- Ends a robot's cable trunk inside its stand, and leaves with the robot when it is lifted out through a 520 mm hole.
- Datum: centre of the mounting face; x points forward.
- Mounting: four M6 studs at x = ±60, y = ±58.
- Top, 120 mm up: a clamp for a 37 mm trunk at x = 50, on four M5 screws, 84 mm circle. Also two M12 sockets, a fuse holder and an air inlet, all with M16×1.5 threads.
- Back: a size 24B socket, four M4 on 130 × 32 mm, window 108 × 35; and a 16B socket, four M4 on 103 × 32, window 82 × 35. Each flange is 43 mm wide.
- A fitter wires it in place, by hand from both sides.
- The trunk twists half a turn either way. Dusty hall.
- Yearly need: 400.

Hands must get in from both sides, so I use a short length of hollow section with its open ends facing sideways. It needs no bending or welding: saw S235 section, 200 × 120 mm, to 150 mm, then mill and tap it. Left sharp, its edges would cut the fitter's hands and the cables' jackets. So after tapping, the edges of the sawn ends, the two windows and the trunk's hole are broken by 0.3 mm, inside the box as well as outside.

The 8 mm wall is there for threads. It gives five turns of M16×1.5 for the small fittings, and full threads for the M4 and M5 screws. Its sawn edges also take four M4 threads at each end for flat covers.

The two sockets lie one above the other at ±26 mm, which leaves 9 mm between their flanges. The 150 mm length just exceeds the larger flange's 140. A 50 mm hole under the clamp lets the trunk fan out. Four 6.6 mm holes drop over the studs.

The model, in CadQuery:

```python
"""Connector box. A length of hollow section, open to a hand from both sides.
The origin is the centre of the box, 60 above the centre of its mounting face."""

import cadquery as cq

METRIC = {4: dict(pitch=0.7, drill=3.3, clear=4.5), 6: dict(pitch=1, drill=5, clear=6.6)}
RISER = (200, 150, 120)
RISER_AT = (-50, 0)
RISER_WALL = 8
RISER_CORNER = 12
RISER_COVER_SCREWS = [(i * 80, j * (RISER[2] - RISER_WALL) / 2) for i in (-1, 1) for j in (-1, 1)]
RISER_STUDS = [(i * 60, j * 58) for i in (-1, 1) for j in (-1, 1)]


def tapped(size, depth):
    """A blind thread, drilled three pitches deeper."""
    d, bottom = METRIC[size]["drill"], depth + 3 * METRIC[size]["pitch"]
    profile = [(0, 1), (size / 2, 1), (size / 2, -depth), (d / 2, -depth), (d / 2, -bottom), (0, -bottom - 0.3 * d)]
    return cq.Workplane("XY").polyline(profile).close().revolve(360, (0, 0, 0), (0, 1, 0))


def box_tube(width, height, length, wall, corner):
    bore = (
        cq.Workplane("XZ")
        .box(width - 2 * wall, height - 2 * wall, length)
        .edges("|Y").fillet(corner - wall)
    )
    return cq.Workplane("XZ").box(width, height, length).edges("|Y").fillet(corner).cut(bore)


AUX_SOCKETS = [(-20, side * 45) for side in (-1, 1)]
AIR_INLET, BATTERY_FUSE = ((-62, side * 45) for side in (-1, 1))
TRUNK = 37
TRUNK_FACE = cq.Plane(origin=(-RISER_AT[0], -RISER_AT[1], RISER[2] / 2), xDir=(1, 0, 0), normal=(0, 0, 1))
TRUNK_SCREWS = dict(count=4, size=5, pcd=84, start=45)      # a circle of screws
POWER_HOUSING = dict(
    face=cq.Plane(origin=(-RISER[0] / 2, 0, -26), xDir=(0, 0, 1), normal=(-1, 0, 0)), window=108, pitch=130
)
SIGNAL_HOUSING = dict(
    face=cq.Plane(origin=(-RISER[0] / 2, 0, 26), xDir=(0, 0, 1), normal=(-1, 0, 0)), window=82, pitch=103
)
HOUSING_PITCH = 32
WINDOW_WIDTH = 35
WINDOW_CORNER = 7
EDGE_BREAK = 0.3                # where hands and cables pass


def housing_screws(h):
    return [(i * HOUSING_PITCH / 2, j * h["pitch"] / 2) for i in (-1, 1) for j in (-1, 1)]


def hand_rims(part):
    """The rims of the sawn ends, and those of the windows and the trunk's hole on both sides of the wall.
    All smaller holes are under 100 round, and stay square."""
    wires = [face.outerWire() for face in part.faces("<Y or >Y").vals()]
    wires += [wire for face in part.faces("%PLANE").vals() for wire in face.innerWires() if wire.Length() > 100]
    return [edge for wire in wires for edge in wire.Edges()]


box = box_tube(RISER[0], RISER[2], RISER[1], RISER_WALL, RISER_CORNER)

for h in (POWER_HOUSING, SIGNAL_HOUSING):
    window = cq.Sketch().rect(WINDOW_WIDTH, h["window"]).vertices().fillet(WINDOW_CORNER)
    box = box.cut(cq.Workplane(h["face"]).placeSketch(window).extrude(-RISER_WALL))
    box = box.cut(cq.Workplane(h["face"]).pushPoints(housing_screws(h)).circle(2).extrude(-RISER_WALL))

box = box.cut(cq.Workplane(TRUNK_FACE).circle((TRUNK + 13) / 2).extrude(-RISER_WALL))
box = box.cut(
    cq.Workplane(TRUNK_FACE)
    .polarArray(TRUNK_SCREWS["pcd"] / 2, TRUNK_SCREWS["start"], 360, TRUNK_SCREWS["count"])
    .circle(TRUNK_SCREWS["size"] / 2)
    .extrude(-RISER_WALL)
)
box = box.cut(
    cq.Workplane("XY", origin=(0, 0, RISER[2] / 2))
    .pushPoints([*AUX_SOCKETS, BATTERY_FUSE, AIR_INLET])
    .circle(16 / 2)
    .extrude(-RISER_WALL)
)
box = box.cut(
    cq.Workplane("XY", origin=(0, 0, -RISER[2] / 2))
    .pushPoints(RISER_STUDS)
    .circle(METRIC[6]["clear"] / 2)
    .extrude(RISER_WALL)
)

for x, z in RISER_COVER_SCREWS:
    thread = tapped(4, 11).translate((x, RISER[1] / 2, z))
    box = box.cut(thread).cut(thread.mirror("XZ"))

result = box.newObject(hand_rims(box)).chamfer(EDGE_BREAK)
```
